A mower's control console stands on the flat roof of a sealed box, and this gasket closes the joint against rain and hose jets.

Datum: the console's middle line (x) and its centre (y), in mm.

- The console's sealing wall is 2 mm thick. Its outer line is 137 wide, from y −122 to 109, with a tongue 50 wide that runs on to y 150. Corner radii are 40 at the front and 8 at the rear, and 4 where the tongue begins.
- Screw bosses hold the wall's foot 2.1 above the roof. They are 8 across and stand inside the wall at (±36, −108), (±60, −36), (±60, 36), (±60, 98) and (±16, 139).
- Outside the tongue, moving washers of 12 mm turn up at (±36, 123).
- The roof is open inside, up to y 103.
- It must seal again after the console has been off for service. 10,000 a year.

The gap is fixed at 2.1 mm, so the thickness follows from the squeeze. A 3 mm closed-cell EPDM sponge is pressed by 30%, enough to follow a moulded roof without lifting it much between the screws.

The band is 5.5 mm wide under a 2 mm wall. That leaves more than 1.5 mm on either side if it is laid a little askew. Toward the inside it can't grow: at x 60 the bosses end at 64, and the band begins at 64.5. On the outside it stays 3.5 mm clear of the moving washers beside the tongue.

It runs round all the bosses in one closed loop, so no screw hole pierces it and there is no joint to leak. Flat sheet and a steel-rule die are the cheapest way to that outline.

CAD program (OpenSCAD, mm):

```openscad
// Console gasket.

$fn = 192;

GASKET_T = 3;
COLLAR_X = 68.5;
COLLAR = [[COLLAR_X, -122, 40], [COLLAR_X, 109, 8], [25, 109, -4], [25, 150, 8]];
COLLAR_GASKET = [-1.5, 4];

// [x, y, radius] all round the sealed room, drawn in by inset.
function collar_corners(inset) =
    let (half = [for (c = COLLAR)
        [c[0] - inset, c[1] - sign(c[1]) * inset, abs(c[2] - inset)]])
    concat(half, [for (i = [len(half) - 1 : -1 : 0])
        [-half[i][0], half[i][1], half[i][2]]]);

function xy(corner) = [corner[0], corner[1]];
function toward(a, b) = (b - a) / norm(b - a);

// Arc that rounds the square corner p between its neighbours.
function corner_arc(before, p, after, radius) =
    let (
        u = toward(p, before),
        v = toward(p, after),
        centre = p + radius * (u + v),
        steps = ceil($fn / 4)
    )
    [for (i = [0 : steps])
        let (a = 90 * i / steps)
        centre - radius * (v * cos(a) + u * sin(a))];

module collar(inset) {
    corners = collar_corners(inset);
    n = len(corners);
    polygon([for (i = [0 : n - 1])
        each corner_arc(
            xy(corners[(i + n - 1) % n]),
            xy(corners[i]),
            xy(corners[(i + 1) % n]),
            corners[i][2])]);
}

module gasket() {
    linear_extrude(height = GASKET_T)
        difference() {
            collar(COLLAR_GASKET[0]);
            collar(COLLAR_GASKET[1]);
        }
}

gasket();
```
